Carries the air and signal units on top of a robot's elbow. Datum: the top pads' plane; x forward, y left.
- Housing pads, left as cast, with M8 threads: four on top at x −45 and 108, y 1 and 33; two facing right at y −115, x −98 and 103, z −24.
- Conduit clamps, M8, 90 mm apart: round (75, −37) along x, round (−106, 50) along y.
- I/O module, M6, 96 apart along x, round (−45, −70). Valve terminal, M6, 134 apart, round (36, 88).
- Facing forward, upright: air regulator, M6, 60 apart; four 14 mm bulkhead unions, 32 apart; one M6 earth point.
- Units weigh 1.2 kg; the conduits tug at every move.
- No access from below once fitted.
- 1,500 a year.

All the units want flat faces in two directions, which a bent sheet gives at once. I use 5 mm mild steel, because the conduits tug on it all day and the clinched nuts need some thickness to hold.

The deck is 220 mm wide and about 275 mm long. At the front it turns up into a panel 136 mm high for the regulator and the unions, which can then be reached from the front. On the right a skirt turns down 40 mm to the two side pads. Deck and skirt are thus held in two planes, so the bracket cannot rock on the closely spaced top screws. The bends have a 5 mm inner radius.

The pads are raw castings and vary, so all six fixing holes are slots, 9 × 12 mm.

Nobody can hold a nut under the deck later. Self-clinching nuts are therefore pressed in beforehand for the clamps, the units and the earth screw. The blank is laser-cut, bent, drilled for the nuts, tumbled and powder-coated. Powder insulates, so a bracket coated all over gives no sure earth. Before coating, a circle of 20 mm is masked round the earth hole on the panel's front, and another round the front left top slot (108, 33) on the deck's upper face, where the screw's head links the bracket to the housing. That screw goes in without thread-locker, which could insulate its thread, and a toothed washer under its head bites into the bare steel. The washer alone wouldn't keep it tight; the other five screws, which do get thread-locker, hold the bracket still, so that the conduits' tugging doesn't work this one loose. Once both screws are tight, the bare steel round them gets a film of grease against rust.

CAD program (CadQuery, mm):

```python
"""Top bracket."""

import cadquery as cq

CLEARANCE = {3: 3.4, 4: 4.5, 5: 5.5, 6: 6.6, 8: 9, 10: 11, 12: 13.5, 16: 17.5}
PRESS_NUTS = {5: (6.4, 8.7, 2, 1), 6: (8.8, 11.1, 4.1, 3), 8: (10.5, 12.7, 5.5, 4)}  # self-clinching, type S: hole, body, height, grams
CLAMP_SPAN = 90

AIR_THREAD = 14
BRACKET_T = 5
TOP_HOLES = [(x, y) for x in (-45, 108) for y in (1, 33)]
TOP_WIDTH, TOP_REAR, SKIRT_FRONT, SKIRT_DROP = 220, -130, 120, 40  # the bracket's skirt hangs down on the right
SKIRT_HOLES = [(x, 16 - SKIRT_DROP) for x in (-98, 103)]
PANEL_X, PANEL_TOP = 142, 136  # the upright plate that carries the air fittings
JUNCTION_SEAT, VALVE_SEAT, REGULATOR_SEAT = (-45, -70), (36, 88), (66, 78)
JUNCTION_SPAN, VALVE_SPAN, REGULATOR_SPAN = 96, 134, 60
UNIONS, PANEL_EARTH = [(-88 + 32 * k, 114) for k in range(4)], (-24, 62)
# Masked from the powder: circles of 20 round PANEL_EARTH, on the panel's front, and round the last of TOP_HOLES, on the deck's upper face


def pair(seat, span):
    """Two holes, spaced along the first axis of the seat's plane."""
    return [(seat[0] + s * span / 2, seat[1]) for s in (-1, 1)]


CLAMP_NUTS = pair((75, -37), CLAMP_SPAN) + [(-106, 50 + s * CLAMP_SPAN / 2) for s in (-1, 1)]
DECK_NUTS = pair(JUNCTION_SEAT, JUNCTION_SPAN) + pair(VALVE_SEAT, VALVE_SPAN)
PANEL_NUTS = pair(REGULATOR_SEAT, REGULATOR_SPAN) + [PANEL_EARTH]

front, back = PANEL_X + BRACKET_T / 2, PANEL_X - BRACKET_T / 2
knee = (-TOP_WIDTH / 2, -BRACKET_T)

# deck and panel, bent from one strip
bracket = (
    cq.Workplane("XZ")
    .moveTo(TOP_REAR, 0)
    .lineTo(front - 2 * BRACKET_T, 0)
    .tangentArcPoint((front, 2 * BRACKET_T), relative=False)
    .lineTo(front, PANEL_TOP)
    .lineTo(back, PANEL_TOP)
    .lineTo(back, 2 * BRACKET_T)
    .tangentArcPoint((back - BRACKET_T, BRACKET_T), relative=False)
    .lineTo(TOP_REAR, BRACKET_T)
    .close()
    .extrude(TOP_WIDTH / 2, both=True)
)

# skirt with its bend, lapping into the deck
skirt = (
    cq.Workplane("YZ", origin=(TOP_REAR, 0, 0))
    .moveTo(knee[0] + BRACKET_T, BRACKET_T)
    .lineTo(knee[0], BRACKET_T)
    .tangentArcPoint((knee[0] - 2 * BRACKET_T, knee[1]), relative=False)
    .lineTo(knee[0] - 2 * BRACKET_T, -SKIRT_DROP)
    .lineTo(knee[0] - BRACKET_T, -SKIRT_DROP)
    .lineTo(knee[0] - BRACKET_T, knee[1])
    .tangentArcPoint((knee[0], 0), relative=False)
    .lineTo(knee[0] + BRACKET_T, 0)
    .close()
    .extrude(SKIRT_FRONT - TOP_REAR)
)
bracket = bracket.union(skirt)

deck_plane = cq.Workplane("XY")
skirt_plane = cq.Workplane("XZ", origin=(0, knee[0] - BRACKET_T, 0))
panel_plane = cq.Workplane("YZ", origin=(back, 0, 0))

# slots, as its pads are left as cast
for plane, points in ((deck_plane, TOP_HOLES), (skirt_plane, SKIRT_HOLES)):
    bracket = bracket.cut(plane.pushPoints(points).slot2D(CLEARANCE[8] + 3, CLEARANCE[8], 90).extrude(BRACKET_T))

# air unions and press nuts
for plane, points, d in (
    (panel_plane, UNIONS, AIR_THREAD + 0.5),
    (deck_plane, CLAMP_NUTS, PRESS_NUTS[8][0]),
    (deck_plane, DECK_NUTS, PRESS_NUTS[6][0]),
    (panel_plane, PANEL_NUTS, PRESS_NUTS[6][0]),
):
    bracket = bracket.cut(plane.pushPoints(points).circle(d / 2).extrude(BRACKET_T))

result = bracket
```
